Close off the front of a seven-blade iris in a camera lens. The cover keeps the blades on their pins and limits the drive ring's turn to 30 degrees. Datum: the tops of three mounting posts, z 0, forward positive; mm from the optical axis.

- Posts: radius 19.6, at 105, 225 and 345 degrees, M1.4 screws.
- Fixed blade pivots: seven 1.2 pins at radius 10.5, the first at 0 degrees, tops at z 0.7.
- Drive pins: seven 1.2 pins at radius 13.1, starting 14 degrees past each pivot and turning anticlockwise, tops at z 0.7. The motor pushes them against the stops with about 0.2 N in total.
- Drive ring: teeth to radius 16.75, tops at z -1, to be held down by way of the ring's seven 1.2 pads at radius 15.2, tops at z -0.15.
- Light opening: 11.8 across.
- Neighbouring unit: comes to z 1.1 in the middle, with legs outside radius 18.3 at 45, 165 and 285 degrees.
- Flex cable's guide: a flat face 17.7 from the axis at 15 degrees, 7.2 wide, rising past the cover to z 3.6.

It must not reflect light. Annual need: 30,000.

A flat steel blanking does the whole job. DC01 at 0.8 mm covers the 0.7 mm pin ends and still leaves 0.3 mm to the unit in front. One stroke pierces and blanks it; it is then tumbled and blackened.

The disc has a 17.3 mm radius, enough to cover the ring's teeth and pads; the pads can lift only 0.15 mm before they meet it, which keeps the teeth down. Yet it stays 0.4 mm inside the flex cable's guide and 1 mm inside the neighbouring unit's legs. Three ears reach out to the posts, between those legs.

Seven arc slots, 1.5 mm wide, let the drive pins travel 30 degrees, and the slot ends are the stops. This needs no extra part, and 0.2 N is nothing to the steel. The pivot pins enter 1.4 mm holes, so blades cannot slip off. Between a slot's end and the next pivot hole 1.6 mm of metal remains, twice the thickness, which the die can pierce safely. The centre hole equals the 11.8 mm light opening.

CAD program (FreeCAD, mm):

```python
"""Iris cover."""

import FreeCAD as App
import Part
from FreeCAD import Vector
from math import cos, radians, sin

CLEAR = 1.5
THIRDS = (0, 120, 240)
BLADES = 7
APERTURE_R = 5.9
PIVOT_R = 10.5
PIN_D = 1.2
DRIVE_R = 13.1
DRIVE_ANGLE = 14
IRIS_TURN = 30
BLADE_ANGLES = [360 * k / BLADES for k in range(BLADES)]
COVER_T = 0.8
IRIS_R = 17.3
IRIS_SCREW_R = 19.6
IRIS_SCREW_ANGLES = [105 + a for a in THIRDS]


def polar(r, angle):
    return Vector(r * cos(radians(angle)), r * sin(radians(angle)), 0)


def arc_slot(r, angle, arc, width, height):
    start, end = angle - arc / 2, angle + arc / 2
    inner, outer = r - width / 2, r + width / 2
    end_tip = polar(r, end) + polar(width / 2, end + 90)
    start_tip = polar(r, start) + polar(width / 2, start - 90)
    wire = Part.Wire([
        Part.Arc(polar(outer, start), polar(outer, angle), polar(outer, end)).toShape(),
        Part.Arc(polar(outer, end), end_tip, polar(inner, end)).toShape(),
        Part.Arc(polar(inner, end), polar(inner, angle), polar(inner, start)).toShape(),
        Part.Arc(polar(inner, start), start_tip, polar(outer, start)).toShape(),
    ])
    return Part.Face(wire).extrude(Vector(0, 0, height))


def ear(angle, height):
    """A round-ended tab that reaches out from inside the disc."""
    r = 4.4 / 2
    a = Vector(IRIS_SCREW_R - 4, -r, 0)
    b = Vector(IRIS_SCREW_R, -r, 0)
    c = Vector(IRIS_SCREW_R, r, 0)
    d = Vector(IRIS_SCREW_R - 4, r, 0)
    wire = Part.Wire([
        Part.LineSegment(a, b).toShape(),
        Part.Arc(b, Vector(IRIS_SCREW_R + r, 0, 0), c).toShape(),
        Part.LineSegment(c, d).toShape(),
        Part.LineSegment(d, a).toShape(),
    ])
    solid = Part.Face(wire).extrude(Vector(0, 0, height))
    solid.rotate(Vector(0, 0, 0), Vector(0, 0, 1), angle)
    return solid


def iris_plate(height):
    """A disc with three ears."""
    plate = Part.makeCylinder(IRIS_R, height)
    plate = plate.multiFuse([ear(a, height) for a in IRIS_SCREW_ANGLES]).removeSplitter()
    plate = plate.cut(Part.makeCylinder(APERTURE_R, height))
    for a in IRIS_SCREW_ANGLES:
        plate = plate.cut(Part.makeCylinder(CLEAR / 2, height, polar(IRIS_SCREW_R, a)))
    return plate


cover = iris_plate(COVER_T)
for a in BLADE_ANGLES:
    cover = cover.cut(Part.makeCylinder(PIN_D / 2 + 0.1, COVER_T, polar(PIVOT_R, a)))
for a in BLADE_ANGLES:
    # their ends stop the ring
    cover = cover.cut(arc_slot(DRIVE_R, a + DRIVE_ANGLE + IRIS_TURN / 2, IRIS_TURN - 1.2, PIN_D + 0.3, COVER_T))

result = cover.removeSplitter()
Part.show(result)
```
